Cover the front of a drilling robot's body, left of its tower. Measure x outward from the middle, z from the floor and depth back from the cover's front face.

- The tower's skin ends at x 169.5. Above, a folded cover's underside is at z 733.1.
- The body's outline is x 365 up to z 378, then slopes in to x 290 at z 436. From there a side cover, 1.9 mm thick, leans in to x 264 at z 735. It is held by two M4 screws at z 520 and 690, 14 mm deep, and needs threads here.
- The base frame, 1.9 mm behind the front face and topped at z 230, offers M5 threads on a tab, at x 220 and 244, z 244.
- A power button for a 22.3 mm hole goes at x 240, z 269; allow a 50 N press.
- A marker lamp at x 212, z 360 takes two M4 screws 48 mm apart, with its leads between them.

The space behind must breathe without letting falling dust in. 60 a year.

A 50 N thumb is the largest load, so the cheek is 5052 sheet, 1.9 mm thick. It is punched rather than laser-cut because the vents are formed louvres. Standard punch tools do that at 60 a year.

- One flange, 26 mm deep, runs down the leaning edge inside the side cover. It carries the two clinch nuts at 14 mm depth and stiffens the tall edge. The outline steps in at its foot to free the bend.
- The other edges are flat and follow the body, starting 0.5 mm above the frame. The top edge lies at z 732.6, 0.5 mm under the folded cover. At z 733.1 it would be hard against the cover, with no room for two coats of powder.
- The button's hole is 25 mm above the two M5 screws, so a press is backed by the frame.
- The lamp has two M4 clinch nuts and an 8 mm hole for its leads.
- Two louvres, 84 mm long, open downward, so falling dust runs off them.

Bending follows punching, then powder coat.

CAD program (CadQuery, mm):

```python
"""Left cheek, where it stands on the robot: outward is -x here, y is the depth behind the front face, z the height above the floor."""

import math
import cadquery as cq

T2 = 1.9
BEND_R = 2
CLEAR = {3: 3.4, 4: 4.5, 5: 5.5, 6: 6.6, 8: 9, 10: 11}
CLINCH_HOLE = {3: 4.2, 4: 5.4, 5: 6.4, 6: 8.7}  # threads in sheet are self-clinching nuts
PANEL_HOLE = 22.3  # IEC 60947-5-1 buttons and lamps
HALF = 365
SEAM_Z = 230
SHOULDER_Z = 378
WAIST_X = 290
WAIST_Z = 436
DECK_X = 264
DECK_Z = 735
LOUVRE_L, LOUVRE_W, LOUVRE_H, LOUVRE_PITCH = 84, 12, 5, 30
MARKER_Z = 360
MARKER_X = 212
TOWER_X = 212
LEG_X = 170
FLANGE = 26

COVER_LEAN = math.atan2(WAIST_X - DECK_X, DECK_Z - WAIST_Z)
COS, SIN = math.cos(COVER_LEAN), math.sin(COVER_LEAN)
COVER_OUT = (-COS, 0, SIN)


def cover_x(z, inset=0):
    return WAIST_X - (z - WAIST_Z) * math.tan(COVER_LEAN) - inset / COS


def louvre():
    """Punched louvre that opens downward, centred on the outer face."""
    ends = [
        (LOUVRE_L / 2, T2),
        (LOUVRE_L / 2, 0),
        (LOUVRE_L / 2 - LOUVRE_H, -LOUVRE_H),
        (-LOUVRE_L / 2 + LOUVRE_H, -LOUVRE_H),
        (-LOUVRE_L / 2, 0),
        (-LOUVRE_L / 2, T2),
    ]
    return (
        cq.Workplane("YZ")
        .polyline([(T2, -LOUVRE_W / 2), (T2, LOUVRE_W / 2), (0, LOUVRE_W / 2), (-LOUVRE_H, -LOUVRE_W / 2)])
        .close()
        .extrude(LOUVRE_L / 2, both=True)
        .intersect(cq.Workplane("XY").polyline(ends).close().extrude(LOUVRE_W, both=True))
    )


top, relief = DECK_Z - T2 - 0.5, WAIST_Z + 2  # the top edge leaves room for powder under the folded cover
flange_top, flange_bottom = top - 3, relief + 8
bend = BEND_R + T2  # outer radius, and the setback of a square bend


def bend_line(z):
    """The point where the front sheet meets the bend, square to the flange's outer edge at height z."""
    return (-cover_x(z, T2) + bend * COS, z - bend * SIN)


# Side flange with its bend, drawn in section and run down the sloping edge
diagonal = math.sqrt(0.5)
flange = (
    cq.Workplane(cq.Plane(origin=(-cover_x(flange_top, T2), 0, flange_top), xDir=COVER_OUT, normal=(-SIN, 0, -COS)))
    .moveTo(-bend, 0)
    .threePointArc((-bend + bend * diagonal, bend - bend * diagonal), (0, bend))
    .lineTo(0, FLANGE)
    .lineTo(-T2, FLANGE)
    .lineTo(-T2, bend)
    .threePointArc((-bend + BEND_R * diagonal, bend - BEND_R * diagonal), (-bend, T2))
    .close()
    .extrude((flange_top - flange_bottom) / COS)
)
for z in (520, 690):
    seat = cq.Plane(origin=(-cover_x(z), 14, z), xDir=(0, 1, 0), normal=COVER_OUT)
    flange = flange.cut(cq.Workplane(seat).circle(CLINCH_HOLE[4] / 2).extrude(-8))

corners = [
    (-LEG_X, SEAM_Z + 0.5),
    (-HALF, SEAM_Z + 0.5),
    (-HALF, SHOULDER_Z),
    (-cover_x(relief, 2 * T2 + BEND_R), relief),
    bend_line(flange_bottom),
    bend_line(flange_top),
    (-TOWER_X - 36, top),
    (-LEG_X, top),
]
plate = (
    cq.Workplane("XZ")
    .polyline(corners)
    .close()
    .extrude(-T2)
    .union(flange)
    .pushPoints([(-220, 244), (-244, 244)])
    .hole(CLEAR[5])
    .pushPoints([(-MARKER_X - 24, MARKER_Z), (-MARKER_X + 24, MARKER_Z)])
    .hole(CLINCH_HOLE[4])
    .pushPoints([(-MARKER_X, MARKER_Z)])
    .hole(8)
    .pushPoints([(-240, 269)])
    .hole(PANEL_HOLE)
)

for k in range(2):
    hood = louvre().translate((-270, 0, 294 + LOUVRE_PITCH * k))
    plate = plate.union(hood).cut(hood.translate((0, T2, 0)))

result = plate
```
